We need a roof for an outdoor meter box that keeps rain out without gaskets.

Measure forward from the rear face of the box's back wall, and down from the top edges of its back and sides. The box is 381 mm wide outside and its side walls end 125.5 mm forward. Between 105.5 and 113.5 mm forward each side wall steps in by 3.5 mm, to make room for the cover's side flanges. The building's wall is 4 mm behind the box.

A removable cover, 380 mm wide, closes the front. Its outer face is 127 mm forward and its top edge 3 mm down. The roof must lap over that edge, yet let the cover go: the fitter swings its lower end out by up to 14 degrees, to clear a fitted meter, and then draws it down and away. Nothing else holds the top of the cover.

The roof carries no load beyond that. Quantity is 15,000 a year.

Overlap has to do the work of a gasket here, so the cap is a shallow tray turned upside down, with a skirt on all four sides. It is 1.5 mm galvanised steel DX51D, blanked in a die and folded on a brake. It is spot welded to the box, and the joined pieces are powder coated.

The skirts make the cap 16 mm high. They reach 13 mm down the back and sides of the box and 10 mm over the cover's top edge.

Inside, the cap is 381 mm wide to fit the box. The front skirt stands 3 mm clear of the cover. When the cover swings out by 14 degrees, its face moves about 10 x tan 14° = 2.5 mm forward at the skirt's lower edge, so it still passes. The rear skirt takes 1.5 mm of the 4 mm behind the box.

Front and rear skirts run the full 384 mm and cover the ends of the side skirts, which leaves 0.2 mm seams at the corners. Above these seams, where the bends end, each corner of the top is notched 3 mm square, and that alone would leave a hole of 1.5 x 1.5 mm into the cap. The rear two would lie over the top edges of the box and let rain in there. All four holes are therefore closed with weld before the powder coat, which also covers the steel where the zinc has burnt off. Each weld is 2 mm square and 2 mm high, so it laps 0.5 mm onto the skirts and stays below the outside of the bends.

The model, in CadQuery:

```python
"""Cap.

x runs across from the middle, y up from the cap's top face, which is 3 mm above the top edges of the box,
and z forward from the inside of the box's back wall, which is 1.5 mm ahead of its rear face.
"""

import cadquery as cq

WIDTH = 381
SHEET = 1.5
CAP_SKIRT, CAP_FRONT, SEAM = 16, 130, 0.2
WELD = 2  # width and height of the fill in each corner notch


def block(width, height, start, end, bends, radius):
    """Block standing on the hem from start to end in z, its top edges along one axis rounded."""
    return (
        cq.Workplane("XY", origin=(0, -CAP_SKIRT, start))
        .box(width, height, end - start, centered=(True, False, False))
        .edges(f">Y and {bends}")
        .fillet(radius)
    )


side = (WIDTH + SHEET) / 2
back, front = -1.5 * SHEET, CAP_FRONT - SHEET / 2

# top sheet bent down at the left and right
across = block(WIDTH + 2 * SHEET, CAP_SKIRT, 0, CAP_FRONT - 2 * SHEET, "|Z", 2 * SHEET).cut(
    block(WIDTH, CAP_SKIRT - SHEET, 0, CAP_FRONT - 2 * SHEET, "|Z", SHEET)
)
# top sheet bent down at the back and front
along = block(WIDTH - 2 * SHEET, CAP_SKIRT, -2 * SHEET, CAP_FRONT, "|X", 2 * SHEET).cut(
    block(WIDTH - 2 * SHEET, CAP_SKIRT - SHEET, -SHEET, CAP_FRONT - SHEET, "|X", SHEET)
)

# below the bends, the skirts close the corners up to the seams
skirt_plane = cq.Workplane("XZ").workplane(offset=2 * SHEET)
skirts = (
    skirt_plane.pushPoints([(0, back), (0, front)])
    .rect(WIDTH + 2 * SHEET, SHEET)
    .extrude(CAP_SKIRT - 2 * SHEET)
)
side_skirts = (
    skirt_plane.pushPoints([(x, (back + front) / 2) for x in (-side, side)])
    .rect(SHEET, CAP_FRONT - 2 * SEAM)
    .extrude(CAP_SKIRT - 2 * SHEET)
)

# weld closes the holes that the corner notches leave above the skirts
weld_x = (WIDTH - 2 * SHEET + WELD) / 2
weld_back, weld_front = -WELD / 2, CAP_FRONT - 2 * SHEET + WELD / 2
welds = (
    skirt_plane.pushPoints([(x, z) for x in (-weld_x, weld_x) for z in (weld_back, weld_front)])
    .rect(WELD, WELD)
    .extrude(-WELD)
)

result = across.union(along).union(skirts).union(side_skirts).union(welds)
```
